A two-wheeled indoor robot rests its nose on two fixed feet that slide over the floor in every direction as it turns. Design the foot.

- It fits a 13.0 mm round hole in a 3 mm acrylic plate. The plate's top is 21.8 mm above the floor, its underside 18.8 mm.
- It is put in from below. Nothing may stand above the plate's top.
- In normal use it carries about 0.4 N. A leaning hand can put 20 N on one foot, with up to 6 N of friction sideways at the floor.
- It must cross joints between floor tiles without catching.
- Needed: 4,000 a year.

The foot slides all its life, so I mould it in PA6, which wears slowly and runs dry. PA6 glues poorly. The floor load therefore goes through a 15.5 mm flange under the plate, and the glue only keeps the foot from dropping out when the robot is lifted.

A 12.8 mm spigot fills the hole and ends level with the plate's top. Below the flange, the body narrows to a slim stem with a round nose of 2.7 mm radius, which rides over tile joints from any side.

The piece is hollow from above, with walls of about 0.9 mm, so that it cools quickly and does not sink. The exception is the cone between cup and stem: at 1.2 to 1.5 mm it cools last and may sink slightly, which does no harm there, as it touches neither plate nor floor. The stem's root is about 6 mm outside and 4 mm inside. The 6 N of friction acts 11 mm below it: 67 N mm on 17 mm³, or 4 MPa.

CAD program (CadQuery, mm):

```python
"""Skid. A hollow cup with a round nose; z = 0 is the plate's top."""

import math

import cadquery as cq

TYRE_R = 33.0
BOX_HALF_H = 11.2
SHEET = 3.0
AXLE_Z = TYRE_R
DECK_Z = AXLE_Z - BOX_HALF_H
SKID_HOLE = 13.0
SKID_PLAY = 0.2
SKID_WALL, SKID_FLANGE_D, SKID_CUP_DEPTH, SKID_CONE_DEPTH, SKID_NOSE_R = 0.9, 15.5, 6.8, 10.0, 2.0

r = (SKID_HOLE - SKID_PLAY) / 2
tip_r = SKID_NOSE_R - 0.2
centre = -DECK_Z + tip_r + SKID_WALL
c45 = math.sqrt(0.5)

skid = (
    cq.Workplane("XZ")
    .polyline([
        (tip_r, centre),
        (SKID_NOSE_R, -SKID_CONE_DEPTH),
        (r - 1.6, -SKID_CUP_DEPTH),
        (r - 1.0, -SKID_CUP_DEPTH),
        (r - SKID_WALL, -0.5),
        (r - 0.5, 0),
        (r - 0.25, 0),
        (r - 0.03, -0.3),
        (r, -SHEET),
        (SKID_FLANGE_D / 2, -SHEET),
        (SKID_FLANGE_D / 2 - 0.05, -SHEET - 1.0),
        (r, -SHEET - 1.0),
        (r - 0.1, -SKID_CUP_DEPTH - 0.7),
        (SKID_NOSE_R + SKID_WALL + 0.1, -SKID_CONE_DEPTH - 0.7),
        (tip_r + SKID_WALL, centre),
    ])
    .threePointArc(
        ((tip_r + SKID_WALL) * c45, centre - (tip_r + SKID_WALL) * c45),
        (0, -DECK_Z),
    )
    .lineTo(0, centre - tip_r)
    .threePointArc((tip_r * c45, centre - tip_r * c45), (tip_r, centre))
    .close()
    .revolve(360, (0, 0, 0), (0, 1, 0))
)

result = skid
```
